An air cylinder lifts a work support, and this part joins its rod to what stands above. The cylinder's rod, on the datum axis, ends in an M20 x 1.5 thread and pushes with 3 kN. On top stands a post 85 mm in diameter, with four M8 threads in its foot on a 65 mm circle. A hand-turned screw in the post puts up to 10 N m about the axis, which the cylinder rod can't resist. A parallel guide rod, 30 mm in diameter with an M12 thread in its top end, stands 80 mm from the axis for that purpose. In the lowest position there is 38 mm between the post's foot and the parts below. Sixty are needed yearly, for a dusty welding shop.

The lifting force runs straight up the axis, so the plate is hardly bent. Its thickness comes from the thread: 15 mm of S235 gives the M20 x 1.5 rod 14 mm of engagement, and a thin nut below locks it.

The outline is a 104 mm disc under the post, with a 50 mm wide arm out to the guide rod. At 80 mm from the axis, 10 N m becomes only 125 N on that rod.

Four 9 mm holes on the 65 mm circle take the post's screws from below, outside the locknut. A 13.5 mm hole in the arm takes an M12 screw down into the guide rod, and its play lets the rod find its line before it is tightened.

The shape is flat, so it is laser-cut, then drilled and tapped on the mill and blackened.

The model, in CadQuery:

```python
"""Support table."""

import math
import cadquery as cq

CLEARANCE = {3: 3.4, 4: 4.5, 5: 5.5, 6: 6.6, 8: 9, 10: 11, 12: 13.5, 16: 17.5}  # ISO 273 medium


def circle_of(d, count, z=0, start=45):
    turns = [math.radians(start + 360 * k / count) for k in range(count)]
    return [(d / 2 * math.cos(a), d / 2 * math.sin(a), z) for a in turns]


GUIDE_Y = 80
TABLE_T = 15
TABLE_D = 104
TABLE_ARM = 50
SUPPORT_POST_CIRCLE = 65


SUPPORT_POST_SCREWS = circle_of(SUPPORT_POST_CIRCLE, 4)


def make_support_table():
    arm = (
        cq.Workplane("XY")
        .center(0, GUIDE_Y / 2)
        .slot2D(GUIDE_Y + TABLE_ARM, TABLE_ARM, 90)
        .extrude(-TABLE_T)
    )
    table = cq.Workplane("XY").circle(TABLE_D / 2).extrude(-TABLE_T).union(arm)

    holes = (
        cq.Workplane("XY")
        .circle(20 / 2)
        .extrude(-TABLE_T)
        .pushPoints(SUPPORT_POST_SCREWS)
        .circle(CLEARANCE[8] / 2)
        .extrude(-TABLE_T)
        .pushPoints([(0, GUIDE_Y)])
        .circle(CLEARANCE[12] / 2)
        .extrude(-TABLE_T)
    )
    return table.cut(holes)


result = make_support_table()
```
